- Plugs a robot welding torch neck into its torch body. Passes 350 A, wire and 18 l/min of gas.
- Datum: the outer face of the neck's rear collar; + is rearward.
- Socket: 17 mm bore from +0.5 to a stop shoulder at +18.5, then 14 mm bore to +28.5, where gas must be sealed. A side pad, 10 mm long and centred at +9, closes with 4 kN to 6.5 mm from the axis.
- Collar: 17.1 mm bore from −1.5 to 0, passed over from behind.
- Insulating braid, 16 mm bore, ahead of −2.
- Conductor: 16 mm copper tube, end face at −40, socket 10 mm across and 10.5 mm deep, 7 mm bore beyond.
- Liner nipple: head 9.4 × 2 mm with two flats, 5.6 mm across, ending at +28; 5.4 mm body for 13 mm ahead of it. Gas passes the flats, then beside the body.
- Crash: 14.6 N m bending at the datum, 6.6 N m twist.
- 2,000 yearly.

Brass conducts, brazes to copper and turns quickly, so C360 bar suits this piece. Barrel, shoulder, spigot and seal groove are cut in one chucking, which keeps them in line.

The barrel is 17 mm and stops on its shoulder at +18.5; the 14 mm spigot ends at +28. A groove with an 11 mm root, 2.6 mm wide, squeezes a 2 mm O-ring by 25%. The flat is 2 mm deep and 12 mm long, so the pad drops in and stops pull-out. It is 11 mm wide, and 4 kN × 5.5 mm resists 22 N m of twist.

Ahead of the collar the stem is 16 mm, to pass under the braid. Its 387 mm³ see 37 MPa of bending. The 9.9 mm pin alone is too weak, so the shoulder is brazed too.

The through bore is 7 mm. It opens to 8 mm round the nipple for gas, and to 9.5 mm for its head.

The model, in FreeCAD:

```python
"""Rear stem. Z points to the rear, from the collar's outer face."""

import math
import FreeCAD as App
import Part
from FreeCAD import Vector

EDGE = 0.3
LEAD_IN = 0.5
SLIP = 0.1
HSS_POINT = 118
CONDUCTOR_D, CONDUCTOR_BORE = 16, 7  # 163 mm2 of half-hard copper, within 0.08 across; it bears a crash by itself
SOCKET_D = 10
PIN_D, PIN_L = SOCKET_D - SLIP, 10
NECK_L = 40  # from the collar's outer face to the brazed shoulder; keeps the copper that the braze softens away from the greatest bending
COLLAR_LIP = 1.5
BARREL_D, BARREL_L = 17, 18.5
SPIGOT_D = 14
STEM_L = 28
SPIGOT_LEAD = 0.8
ORING_BORE = 11
ORING_Z = 23.5
ORING_GROOVE_W = 2.6
CLAMP_FLAT_DEPTH, CLAMP_FLAT_FROM, CLAMP_FLAT_L = 2, 3, 12
CLAMP_FLAT_Y = BARREL_D / 2 - CLAMP_FLAT_DEPTH
STEM_GAS_D, STEM_GAS_DEPTH = 8, 18
NIPPLE_SEAT_D = 9.5
NIPPLE_HEAD_L = 2
NIPPLE_Z = STEM_L - NIPPLE_HEAD_L


def point_l(d, angle):
    """Length of a drill's point."""
    return d / 2 * math.tan(math.radians(90 - angle / 2))


def turned(*corners):
    """Round body about Z, through corners (diameter, z), closed along the axis."""
    points = [Vector(d / 2, 0, z) for d, z in corners]
    points += [Vector(0, 0, corners[-1][1]), Vector(0, 0, corners[0][1]), points[0]]
    section = Part.Face(Part.makePolygon(points))
    return section.revolve(Vector(0, 0, 0), Vector(0, 0, 1), 360)


pin_end = -NECK_L - PIN_L
groove_from, groove_to = ORING_Z - ORING_GROOVE_W / 2, ORING_Z + ORING_GROOVE_W / 2
gas_end = STEM_L - STEM_GAS_DEPTH

stem = turned((PIN_D - 2 * LEAD_IN, pin_end), (PIN_D, pin_end + LEAD_IN), (PIN_D, -NECK_L),
              (CONDUCTOR_D, -NECK_L), (CONDUCTOR_D, -COLLAR_LIP), (BARREL_D, -COLLAR_LIP),
              (BARREL_D, BARREL_L - LEAD_IN), (BARREL_D - 2 * LEAD_IN, BARREL_L), (SPIGOT_D, BARREL_L),
              (SPIGOT_D, groove_from), (ORING_BORE, groove_from), (ORING_BORE, groove_to), (SPIGOT_D, groove_to),
              (SPIGOT_D, STEM_L - SPIGOT_LEAD), (SPIGOT_D - 2 * SPIGOT_LEAD, STEM_L))
bore = turned((CONDUCTOR_BORE + 2 * EDGE, pin_end), (CONDUCTOR_BORE, pin_end + EDGE),
              (CONDUCTOR_BORE, gas_end - point_l(STEM_GAS_D - CONDUCTOR_BORE, HSS_POINT)),
              (STEM_GAS_D, gas_end), (STEM_GAS_D, NIPPLE_Z), (NIPPLE_SEAT_D, NIPPLE_Z),
              (NIPPLE_SEAT_D, STEM_L - EDGE), (NIPPLE_SEAT_D + 2 * EDGE, STEM_L))
stem = stem.cut(bore)

# clamp flat; the neck is later bent parallel to it
clamp_flat = Part.makeBox(BARREL_D, BARREL_D, CLAMP_FLAT_L, Vector(-BARREL_D / 2, CLAMP_FLAT_Y, CLAMP_FLAT_FROM))
stem = stem.cut(clamp_flat)

result = stem
Part.show(result)
```
